Sixty of the 63 slots in an alternator's steel core need insulation between the earthed core and a winding at 127 V; the other three stay bare. That makes 120,000 pieces a year.

- The core is 90 mm long. Measured from its axis, a slot is 6.3 mm wide at radius 123 mm, widens evenly to 8.0 mm at 140.8 mm and ends in a round bottom at 145 mm. The teeth between slots are 6 mm wide.
- Sixty enamelled 1.2 mm wires are fed in singly by hand, through a 3 mm mouth facing the axis. Leave them at least 136 mm².
- Afterwards a closing strip is driven in lengthwise. Its back lies at radius 123 mm and it ends 5 mm beyond the core. Beside it, steel lips 3.96 mm apart at radius 122.26 mm slope back to the slot's sides at 123 mm.
- Creepage from wire to core must be at least 4 mm everywhere.
- The piece must not creep along the slot. It works at up to 105 °C.

Thin film costs the least wire space: at 0.25 mm, polyester leaves 139 mm². A plain rectangle, 108 mm by about 57 mm, is cut on a steel-rule die and formed warm to a U. Its edges line the mouth while the wire is fed, then fold over it.

The folded edges lap by 4 mm under the closing strip. With 0.6 mm more to the nearest steel lip, creepage is 4.6 mm. The piece stands 9 mm out of the core at each end.

There it spreads 2 mm to each side, which stops it sliding and still leaves 2 mm between neighbours across a tooth. The ends also lean back 1 mm, clear of the incoming strip. Since the girth is fixed, the lap shrinks to 1.8 mm at the very ends. It loses 0.24 mm for each millimetre outwards while the core gets a full millimetre further away, so the path never drops below 4 mm.

The part in CadQuery (millimetres):

```python
"""Slot liner. Folded shut round the wire. The film has one girth all along: at the spread ends its flaps still lap, but by less."""

from math import cos, hypot, pi, radians, sin, tan
import cadquery as cq

BORE_D = 240
STACK = 90
SLOTS = 63
SLOT_DEPTH = 25
TOOTH = 6
FILM, FOLD_R, FLAP_LAP, FLAP_GAP = 0.25, 0.75, 4, 0.02  # the liner's edges lap behind the wedge
LINER_OUT, FLARE, LEAN, COLLAR_R = 9, 2, 1, 3.5  # its ends spread sideways, lean back from the wedge and grow round
WEDGE_T = 2.5
WEDGE_SUNK = 0.5
PITCH = 360 / SLOTS
HALF = radians(PITCH / 2)
WEDGE_R = BORE_D / 2 + WEDGE_SUNK
FLAP_R = WEDGE_R + WEDGE_T
WIRE_R = FLAP_R + 2 * FILM + FLAP_GAP
BOTTOM_R = BORE_D / 2 + SLOT_DEPTH
LINER_L = STACK + 2 * LINER_OUT


def flank(x, inset=0):
    """Half the slot's width at x, between parallel-sided teeth."""
    return x * tan(HALF) - (TOOTH / 2 + inset) / cos(HALF)


def slot_bottom(inset=0, flare=0):
    """Three points of the slot's round bottom."""
    y = flank(BOTTOM_R - inset, inset - flare) * (1 - sin(HALF))
    x = BOTTOM_R - inset - y * (1 + sin(HALF)) / cos(HALF)
    return (x, -y), (BOTTOM_R - inset, 0), (x, y)


def fold_arc(x, inset, radius):
    """Three points of the fold from the flank at +y to the flap at x."""
    y = flank(x, inset)
    t = radius * tan(pi / 4 - HALF / 2)
    h = hypot(radius, t)
    middle = (x + radius - radius * radius / h, y - t + radius * t / h)
    return (x + t * cos(HALF), y + t * sin(HALF)), middle, (x, y - t)


def liner_line(spread=0, lap=FLAP_LAP, out=0):
    """Points along the film, from the outer flap round the slot to the inner one; spread is 0 in the core and 1 at the ends.
    The line runs in the middle of the film, or out from it towards the slot's walls."""
    inset, bottom = FILM / 2 - spread * FLARE - out, slot_bottom(FILM / 2 - out, spread * FLARE)
    outer, inner = FLAP_R + FILM / 2 + spread * LEAN - out, WIRE_R - FILM / 2 + spread * LEAN - out
    fold = FOLD_R + FILM / 2 + spread * (COLLAR_R - FOLD_R) + out
    outer_fold = [(x, -y) for x, y in reversed(fold_arc(outer, inset, fold))]
    return [(outer, lap / 2), *outer_fold, *bottom, *fold_arc(inner, inset, fold), (inner, -lap / 2)]


def draw(sketch, points):
    """Straight lines joined by three arcs, on from the first point."""
    for i in (1, 4, 7):
        sketch = sketch.lineTo(*points[i]).threePointArc(points[i + 1], points[i + 2])
    return sketch.lineTo(*points[-1])


def length(points):
    return draw(cq.Workplane("XY").moveTo(*points[0]), points).wire().val().Length()


def section(z, spread):
    """The film's outline at z."""
    lap = FLAP_LAP + girth - length(liner_line(spread))
    outside = liner_line(spread, lap, FILM / 2)
    inside = liner_line(spread, lap, -FILM / 2)[::-1]
    sketch = draw(cq.Workplane("XY", origin=(0, 0, z)).moveTo(*outside[0]), outside)
    return draw(sketch.lineTo(*inside[0]), inside).close().val()


girth = length(liner_line())
sections = [
    section(z, spread)
    for z, spread in ((-LINER_L / 2, 1), (-STACK / 2, 0), (STACK / 2, 0), (LINER_L / 2, 1))
]
liner = cq.Solid.makeLoft(sections, True)

result = cq.Workplane(obj=liner)
```
